At a welding robot's elbow, a round drum turns beside a flat machined cheek with a 3 mm gap between them. Grinding dust and grit get in there and reach the support bearing. Please narrow that gap. The drum's end face is a flat ring, 146 mm inside, where the bearing's recess begins, and 165.3 mm outside. The joint swings 240° at up to 510°/s, and there is no torque to spare for rubbing. Oil mist is present. The drum and cheek are finished castings and get no further holes. One per robot makes 500 a year.

Rubbing is ruled out, so this is a ring that fills most of the gap and touches only the drum. At 2 mm thick it leaves 1 mm to the cheek, a third of the open gap.

NBR rubber stands oil, and if grit does wedge in, it gives way without scoring the cheek. The ring is cut from sheet on a steel-rule die, a cheap tool that suits a plain flat shape at 500 a year. It is glued to the drum, which needs no holes.

The outside is 165 mm, just within the drum's edge, so nothing can catch and peel it. The inside is 147 mm, half a millimetre back from the recess all round, which keeps rubber and glue out of the bearing's space. That leaves a band 9 mm wide for the glue.

CAD program (CadQuery, mm):

```python
"""Dust ring."""

import cadquery as cq

SUPPORT_RECESS = 146
ELBOW_R = 84
THICKNESS = 2

result = (
    cq.Workplane("XY")
    .circle((2 * ELBOW_R - 3) / 2)
    .circle((SUPPORT_RECESS + 1) / 2)
    .extrude(THICKNESS)
)
```
